Needed: a housing under the tail of a small walking robot for its power socket and toggle switch, 20 a year. Datum: x across, y rearward, z up from the table.
- Chassis underside at z = 25, rear edge y = 55.5; 2 mm self-tapping screws from below at (±17.8, 50.8).
- The battery box in front ends at y = 39, with corner columns from |x| = 13.5 outward, back to y = 43.5. Its cover, below z = 1.8, slides back 3.1 mm from y = 39 to open.
- Socket: M8 thread, 13 mm deep, on the centre line at z = 8.7, so that an 11 mm plug stays under the legs' sweep.
- Toggle: M5 bush, body 8.2 x 5.2 x 8.6 mm with 3 mm lugs behind, at z = 19.6, throwing sideways. It must not turn.
- Wires rise through the chassis to a circuit board that sheds 1.4 W with all servos at rated torque and needs air from here.
- Pupils push the plug in with up to 30 N.

The space between the battery box's columns sets the width: 26.4 mm, with 0.3 mm clear a side. The toggle and its lugs reach 11.6 mm behind the rear wall, so the housing runs from y = 39.3 to 53.5, open at the front and top for the wires.

The screws lie outside the housing's width, so a 3 mm flange reaches out to them behind the columns. A push of 30 N on the plug acts 16.3 mm below the chassis and levers on the two screws, which sit 11.5 mm behind the side walls' front edge: about 21 N of pull in each. A 2 mm screw holds several times that in plastic. The battery box, 0.3 mm in front, stops the housing only if the screws come loose.

The rear wall is 2.1 mm thick, thin enough for both threads. Ribs 0.2 mm from the toggle's body keep it from turning. Two slots of 16 x 2.4 mm beside the socket let air in, about 74 mm² together. The floor is cut back by 3.3 mm where the battery cover slides.

It is printed in PLA on its rear wall, so that wall's holes and slots lie flat on the bed.

The part in CadQuery (millimetres):

```python
"""Power plate."""

import cadquery as cq
from math import cos, radians

CLEAR = 2.0
PLAY = 0.3  # running clearance of printed faces
LEAD_IN = 0.3
HIP_CIRCLE = 62.0  # radius
HIP_X = HIP_CIRCLE * cos(radians(60))
BELLY = 25.0
ARM_WALL = 9.7
BOX_Y = 39.0
EAR, EAR_AT = 8.0, (17.5, 39.5)  # a column at each rear corner of the box
COVER_HOOK = 3.0
TRAY_X, TRAY_Y, TRAY_BOTTOM, TRAY_FLOOR, TRAY_WALL = EAR_AT[0] - EAR / 2 - PLAY, (BOX_Y + PLAY, 53.5), 0.6, 1.8, 2.1  # power plate
TRAY_SCREWS, TRAY_FLANGE = [(-17.8, 50.8), (17.8, 50.8)], 3.0
JACK_AT, SWITCH_AT = (0, 8.7), (0, 19.6)  # x, z on its rear wall: the plug lies below the sweep of the thighs, and the lever throws sideways
SWITCH_BODY = (8.2, 5.2, 8.6)
SWITCH_BUSH = 5.0


def block(x, y, z):
    """A box between the given limits."""
    return (
        cq.Workplane("XY")
        .box(abs(x[1] - x[0]), abs(y[1] - y[0]), abs(z[1] - z[0]))
        .translate((sum(x) / 2, sum(y) / 2, sum(z) / 2))
    )


def make_power_plate():
    """Box under the tail for the switch and the socket; it nests between the battery box's columns."""
    inner, floor, wall = TRAY_X - TRAY_WALL, TRAY_BOTTOM + TRAY_FLOOR, TRAY_Y[1] - TRAY_WALL
    flank = HIP_X - ARM_WALL
    tray = (
        block((-TRAY_X, TRAY_X), TRAY_Y, (TRAY_BOTTOM, BELLY))
        .edges("|Y and <Z")
        .chamfer(1.0)
        .union(block((-flank, flank), (EAR_AT[1] + EAR / 2 + PLAY, TRAY_Y[1]), (BELLY - TRAY_FLANGE, BELLY)))
        .cut(block((-inner, inner), (TRAY_Y[0], wall), (floor, BELLY)))
        .cut(block((-TRAY_X, TRAY_X), (TRAY_Y[0], TRAY_Y[0] + COVER_HOOK + PLAY), (TRAY_BOTTOM, floor)))  # the battery cover slides back into this
    )
    # Ribs that keep the switch from turning
    for side in (-1, 1):
        x = SWITCH_AT[0] + side * (SWITCH_BODY[0] / 2 + 0.2)
        tray = tray.union(
            block((x, x + side * 1.6), (wall - 3, wall), (SWITCH_AT[1] - SWITCH_BODY[1] / 2, SWITCH_AT[1] + SWITCH_BODY[1] / 2))
        )
    # Rear wall, drawn from outside with z first and x second
    bush, jack = SWITCH_BUSH + PLAY, 8 + PLAY
    tray = (
        tray.copyWorkplane(cq.Workplane("ZX", origin=(0, TRAY_Y[1], 0)))
        .pushPoints([SWITCH_AT[::-1]])
        .cskHole(bush, bush + 2 * LEAD_IN, 90, TRAY_WALL)
        .pushPoints([JACK_AT[::-1]])
        .cskHole(jack, jack + 2 * LEAD_IN, 90, TRAY_WALL)
        # Air comes in here, rises past the power board and leaves by the roof's vents
        .pushPoints([(13, -8.6), (13, 8.6)])
        .slot2D(16, 2.4)
        .cutBlind(-TRAY_WALL)
    )
    return (
        tray.copyWorkplane(cq.Workplane("XY", origin=(0, 0, BELLY)))
        .pushPoints(TRAY_SCREWS)
        .hole(CLEAR, TRAY_FLANGE)
    )


result = make_power_plate()
```
